A waist belt, 40 mm wide and 1.5 mm thick, has a long spare tail that is folded into a flat roll on top of it, and something must hold the roll there while the wearer moves. Belt and roll together stand 12.6 mm high. The wearer must be able to pull the roll out by hand to lengthen the belt, and the part must not slide off by itself. Sweat, dust and washing are normal, and 500 are needed a year.

A closed ring that grips by its own stretch does this with nothing to open or lose. I cut it from stretch webbing, 14 mm wide and 1.5 mm thick, with laser-sealed ends.

The ring is drawn unstretched, 34.5 mm wide and 12.7 mm high inside, so the 40 mm belt and its roll have to stretch it open. The ends lap by 12 mm for the seam. I put that lap underneath, against the belt's flat side, so the thick spot does not catch the roll as it is pulled out. The corners turn on a 1.6 mm inside radius, about the webbing's own thickness. The cut length is 110 mm. Less the lap it makes a loop of 98 mm along the webbing's middle, where a tight fit round belt and roll takes 110 mm, so it stretches by 12% on the full roll. A ring with 1.6 mm of room beside each edge of the belt would take a strip of 127 mm; its loop of 115 mm would hang slack and could slide off.

The model, in CadQuery:

```python
"""Belt keeper."""

import cadquery as cq

WEB_T = 1.5
BELT_W = 40
PLY_GAP = 0.1
ROLL_FOLDS = 4
ROLL_CORE_R = 1.6
KEEPER_W = 14

PLY = WEB_T + PLY_GAP
ROLL_R = ROLL_CORE_R + (ROLL_FOLDS - 1) * PLY / 2  # inside the outermost fold
ROLL_Z = PLY + WEB_T + ROLL_R
KEEPER_TOP = ROLL_Z + ROLL_R + WEB_T  # the middle of its upper corners
KEEPER_HALF = BELT_W / 2 - 4.35  # unstretched: the strip is 110 long and its loop 98, which belt and roll stretch to 110

LAP = 6  # each end runs this far past the middle
INNER_R = PLY
OUTER_R = INNER_R + WEB_T
top = KEEPER_TOP + PLY  # above the underside of the lower ply

# a ring round belt and roll, with its ends lapped underneath
result = (
    cq.Workplane("XZ", origin=(LAP, 0, 0))
    # outer face, from the lower end round to the upper one
    .moveTo(-LAP, 0)
    .lineTo(KEEPER_HALF, 0)
    .tangentArcPoint((OUTER_R, OUTER_R))
    .lineTo(KEEPER_HALF + OUTER_R, top)
    .tangentArcPoint((-OUTER_R, OUTER_R))
    .lineTo(-KEEPER_HALF, top + OUTER_R)
    .tangentArcPoint((-OUTER_R, -OUTER_R))
    .lineTo(-KEEPER_HALF - OUTER_R, PLY + OUTER_R)
    .tangentArcPoint((OUTER_R, -OUTER_R))
    .lineTo(LAP, PLY)
    # inner face, back again
    .lineTo(LAP, PLY + WEB_T)
    .lineTo(-KEEPER_HALF, PLY + WEB_T)
    .tangentArcPoint((-INNER_R, INNER_R))
    .lineTo(-KEEPER_HALF - INNER_R, top)
    .tangentArcPoint((INNER_R, INNER_R))
    .lineTo(KEEPER_HALF, top + INNER_R)
    .tangentArcPoint((INNER_R, -INNER_R))
    .lineTo(KEEPER_HALF + INNER_R, OUTER_R)
    .tangentArcPoint((-INNER_R, -INNER_R))
    .lineTo(-LAP, WEB_T)
    .close()
    .extrude(KEEPER_W / 2, both=True)
)
```
